A warehouse robot's rear casters are taller than the space under its deck, so each needs a raised seat that bridges the well in which it swivels. Sizes are from the swivel axis and the deck's top.

- Caster: 90 mm square plate, 5 mm thick, with its top 33 mm above the deck; four M8 screws at ±36 mm both ways, put in from below.
- Deck: four M8 threads at ±80 mm lengthwise and ±32 mm across. The well's radius is 65 mm.
- A sheet tray with electronics lies on top, held by four M5 screws at ±50 mm lengthwise and ±18 mm across.
- Load: 2.5 kN upward from the caster.
- Room: 100 mm ahead, 55 mm toward the robot's middle, 50 mm above the deck.
- 4,000 a year, for dry indoor use.

The seat has the same section all the way across, and 4,000 a year pay for a die. So it is a hat profile extruded in 6061-T6, sawn to 96 mm and drilled in a jig. Bent sheet would be too thin for the caster's threads.

The top is 12 mm thick, which gives the M8 screws 11 mm of thread. As a beam over the 124 mm between its legs, with 2.5 kN in the middle, it sees 2,500 × 124/4 / (96 × 12²/6) = 34 MPa, far below the alloy's yield.

Legs and feet are 8 mm thick. The feet reach out to 90 mm, so the deck screws stand outside the legs, where a key reaches them from above. The tray's M5 threads go through the same top, so the tray needs no bracket of its own.

CAD program (CadQuery, mm):

```python
"""Caster seat. The origin is on the floor under the swivel axis, 55 mm below the deck's top; x runs lengthwise, z up."""

import cadquery as cq

BOTH = (1, -1)
DECK_Z = 55
CLEAR = {3: 3.4, 4: 4.5, 5: 5.5, 6: 6.6, 8: 9, 12: 13.5}
CASTER_H = 88
CASTER_FIX = 36
SEAT_SPAN, SEAT_W, SEAT_TOP_T, SEAT_T, SEAT_L, SEAT_FIX = 124, 96, 12, 8, 180, (80, 32)


def four(dx, dy):
    return [(a * dx, b * dy) for a in BOTH for b in BOTH]


TRAY_Z = CASTER_H + SEAT_TOP_T
TRAY_FIX = four(50, 18)


def caster_seat_section():
    inner, outer = SEAT_SPAN / 2, SEAT_SPAN / 2 + SEAT_T
    half = [(inner, CASTER_H), (inner, DECK_Z), (SEAT_L / 2, DECK_Z), (SEAT_L / 2, DECK_Z + SEAT_T), (outer, DECK_Z + SEAT_T), (outer, TRAY_Z)]
    return half + [(-x, z) for x, z in half[::-1]]


def make_caster_seat():
    return (
        cq.Workplane("XZ")
        .polyline(caster_seat_section())
        .close()
        .extrude(SEAT_W / 2, both=True)
        .edges("|Y")
        .fillet(2)
        .faces(">Z")
        .workplane()
        .pushPoints(four(*SEAT_FIX))
        .hole(CLEAR[8])
        .pushPoints(four(CASTER_FIX, CASTER_FIX))
        .hole(8)
        .pushPoints(TRAY_FIX)
        .hole(5)
    )


result = make_caster_seat()
```
